A robot's traverse beam stands on a hollow welded steel column on a press. This piece closes the column's top and takes the beam.

Positions are in mm from the centre of the column's foot, x toward the overhanging end:
- Below: two upright column walls, 6 thick, outer faces at y = ±46, running from x = -150 to 710.
- Above: the beam's sole plate, 10 thick, x = -215 to 716, y = ±70. It has M10 threads right through at x = -185.5, 89.5, 364.5 and 639.5, y = ±58. Screws come from below, with heads 16 across.
- Worst pull at one screw: 0.7 kN.
- Drawing the screws tight must not bend the beam, which carries precision rails.
- Indoors, oily air. 300 a year.

The seat has to be flat after welding, and the screws have to fit beside the column. I use S235, which welds to the walls, laser-cut to the sole plate's outline of 931 x 140 mm with 6 mm corners.

Welding will pull the plate out of flat. So it is cut 10 mm thick and milled to 8 once the column is welded and stress-relieved, standing on its foot.

The eight holes are 11 mm for M10. A 16 mm head at y = 58 leaves 4 mm to the column wall and 4 mm to the plate's edge, so the outside weld must stay smaller than 4 mm there.

The rear screws pull farthest from the column, 37 mm from its corner. 700 N x 37 mm on a strip 40 mm wide and 8 thick (427 mm³) gives about 61 MPa. Paint is kept off the mating face.

The model, in build123d:

```python
"""Pedestal flange, as milled. x and y are from the centre of the column's foot; z = 0 is the plate's underside, on top of the column walls."""

import math
from build123d import *

def both(size, centre=0):
    return centre - size, centre + size


def grid(us, vs):
    return [(u, v) for u in us for v in vs]


def row(count, pitch, centre=0):
    return [centre + (k - (count - 1) / 2) * pitch for k in range(count)]


CLEAR = {3: 3.4, 4: 4.5, 5: 5.5, 6: 6.6, 8: 9, 10: 11, 16: 17.5}
FLANGE_X = (-215, 716)
FLANGE_Y = both(70)
FLANGE_T = 8
FLANGE_BOLTS = grid(row(4, 275, 227), both(58))
ADD = Mode.ADD
CUT = Mode.SUBTRACT


def across(axis, level):
    return {"X": Plane.YZ.offset(level), "Y": Plane.XZ.offset(-level), "Z": Plane.XY.offset(level)}[axis]


def oblong(us, vs, radius=0):
    return [(us[0], vs[0], radius), (us[1], vs[0], radius), (us[1], vs[1], radius), (us[0], vs[1], radius)]


def outline(corners):
    with BuildSketch() as sketch:
        with BuildLine():
            Polyline(*(corner[:2] for corner in corners), close=True)
        make_face()
        for radius in sorted({corner[2] for corner in corners if corner[2:] and corner[2]}):
            fillet([v for v in sketch.vertices() if any(c[2:] == (radius,) and math.dist(c[:2], (v.X, v.Y)) < 1e-4 for c in corners)], radius)
    return sketch.sketch


def prism(axis, corners, limits, mode=ADD):
    """An outline, extruded along an axis between two limits."""
    extrude(across(axis, sum(limits) / 2) * outline(corners), abs(limits[1] - limits[0]) / 2, both=True, mode=mode)


def rounds(axis, points, d, limits, mode=ADD):
    with Locations(across(axis, sum(limits) / 2)), Locations(*points):
        Cylinder(d / 2, abs(limits[1] - limits[0]), mode=mode)


def holes(axis, points, d, limits):
    rounds(axis, points, d, limits, CUT)


stock = 0

with BuildPart() as flange:
    prism("Z", oblong(FLANGE_X, FLANGE_Y, 6), (0, FLANGE_T + stock))
    holes("Z", FLANGE_BOLTS, CLEAR[10], (0, FLANGE_T + stock))

result = flange.part
```
